- Stub shaft at a robot's elbow. It carries one side of the upper arm and, further out, a levelling link.
- Distances outward from the elbow's middle:
  - spacer tube, bore 60.2 mm, ends at 59.75
  - taper bearing, bore 60 mm, up to 87.75
  - seal for a 90 mm shaft, 88 to 100
  - fork ear, bore 90 mm, 105 to 160, with an M85 × 2 ring nut outside
  - seal for a 70 mm shaft, 186 to 196
  - two taper bearings, bore 50 mm, between 198.25 and 283.75, then an M50 × 1.5 nut 11 mm wide
- An M20 tie rod runs along the axis and clamps the outer end.
- Loads: 35 kN at the elbow bearing; link rods 8 kN at 358 mm and 12 kN at 175 mm.
- The elbow load stands still on the inner ring.
- 600 a year.

Inside the ear the bearing needs only 60 mm, and outside it the neighbours get smaller, so one stepped shaft can be slid in from outside and take the link's parts after it. It is turned from 42CrMo4, 255 mm long, with a 22 mm bore for the tie rod.

The elbow's load stands still on the inner ring, so that seat is 59.98 mm and slides in; nothing is pressed through the rollers. The step up to 89.98 mm at 87.75 mm is the shoulder through which the tie rod clamps the bearing. A tapered nose reaches in to 42 mm and picks up the spacer. The link's bearings sit on 50.03 mm, a light press.

The step at 198 mm is the weak place. There the link rods bend the shaft with 8 × 0.160 + 12 × 0.023 = 1.56 kN m at worst. On 11.8 cm³ that is about 130 MPa. If the corner of this step were sharp, the stress in it would be several times that, and under a load that comes and goes a crack could start there; the same holds for the corner at 87.75 mm. So both corners have a radius of 1.2 mm, which stays clear of the bearings' own corners of at least 1.5 mm. Even with it the stress at 198 mm peaks at about 2.5 × 130 = 325 MPa, which calls for the alloy steel, quenched and tempered.

The model, in CadQuery:

```python
"""Right journal."""

import cadquery as cq

LEAD = 1
SEAT = 0.03
CLOSE_SLIP = 0.02
CLEAR = {3: 3.4, 4: 4.5, 5: 5.5, 6: 6.6, 8: 9, 10: 11, 12: 13.5, 16: 17.5, 20: 22, 24: 28}
FORK_OUT = 160
ELBOW_BEARING_BORE, ELBOW_BEARING_WIDTH = 60, 29.75  # 32212
PIVOT_BEARING_BORE, PIVOT_BEARING_WIDTH = 50, 21.75  # 30210
KM10 = (50, 1.5, 70, 11)
KM17 = (85, 2, 110, 16)
JOURNAL_D = 90
ELBOW_CUP_Y = 58
SEAL_D = 70
LINK_CUP_Y = (-220, -262)


def steps(start, *lands, lead=LEAD):
    """The outline of a stepped shaft from lands (diameter, end), with a lead-in on each outside corner."""
    points, sizes = [], [0, *(d for d, _ in lands), 0]
    for k, (d, end) in enumerate(lands):
        first, last = (min(lead, (d - other) / 4) for other in (sizes[k], sizes[k + 2]))
        points += [(d / 2 - first, start), (d / 2, start + first)] if first > 0.2 else [(d / 2, start)]
        points += [(d / 2, end - last), (d / 2 - last, end)] if last > 0.2 else [(d / 2, end)]
        start = end
    return points


def bored(d, start, end, lead=LEAD):
    """The outline of a plain bore with a lead-in at both ends."""
    return [(d / 2 + lead, start), (d / 2, start + lead), (d / 2, end - lead), (d / 2 + lead, end)]


def turned(outside, inside, rounds=()):
    """Rounds are the inner corners that get a fillet, each as (radius, height, fillet)."""
    piece = (
        cq.Workplane("XZ")
        .polyline([*outside, *reversed(inside)])
        .close()
        .revolve(360, (0, 0), (0, 1))
    )
    for r, z, radius in rounds:
        piece = (
            piece.edges("%CIRCLE")
            .filter(lambda e: abs(e.radius() - r) < 1e-3 and abs(e.Center().z - z) < 1e-3)
            .fillet(radius)
        )
    return piece


def threaded_end(nut, face, length):
    """The lands of a relief that ends under a lock nut's face, and of the thread beyond it."""
    return (nut[0] - 1.5 * nut[1], face), (nut[0], face + length)


def seal_nose(outline, rise):
    """The outline with a lead-in of 22 degrees at its start, which here finds the spacer's bore."""
    (_, start), (r, _), *rest = outline
    return [(r - rise, start), (r, start + 2.5 * rise), *rest]


JOURNAL_IN = ELBOW_CUP_Y - 16
TIE_ROD = 20
LINK_NUT = PIVOT_BEARING_WIDTH - LINK_CUP_Y[1]
JOURNAL_OUT = LINK_NUT + 13
JOURNAL_SEAT = ELBOW_BEARING_BORE - CLOSE_SLIP  # the load stands still on the elbow's cones, so the journals slide into them
JOURNAL_LANDS = (JOURNAL_SEAT, ELBOW_CUP_Y + ELBOW_BEARING_WIDTH), (JOURNAL_D - CLOSE_SLIP, FORK_OUT - 5), *threaded_end(KM17, FORK_OUT - 1, 19)
RIGHT_JOURNAL = (seal_nose(steps(JOURNAL_IN, *JOURNAL_LANDS, (SEAL_D, -LINK_CUP_Y[0] - PIVOT_BEARING_WIDTH), (PIVOT_BEARING_BORE + SEAT, LINK_NUT - 3), *threaded_end(KM10, LINK_NUT, 13)), 2),
                 bored(CLEAR[TIE_ROD], JOURNAL_IN, JOURNAL_OUT))
JOURNAL_FILLET = 1.2  # at the bearings' shoulders; their own corners are at least 1.5
JOURNAL_ROUNDS = [(JOURNAL_SEAT / 2, ELBOW_CUP_Y + ELBOW_BEARING_WIDTH, JOURNAL_FILLET),
                  ((PIVOT_BEARING_BORE + SEAT) / 2, -LINK_CUP_Y[0] - PIVOT_BEARING_WIDTH, JOURNAL_FILLET)]


result = turned(*RIGHT_JOURNAL, rounds=JOURNAL_ROUNDS)
```
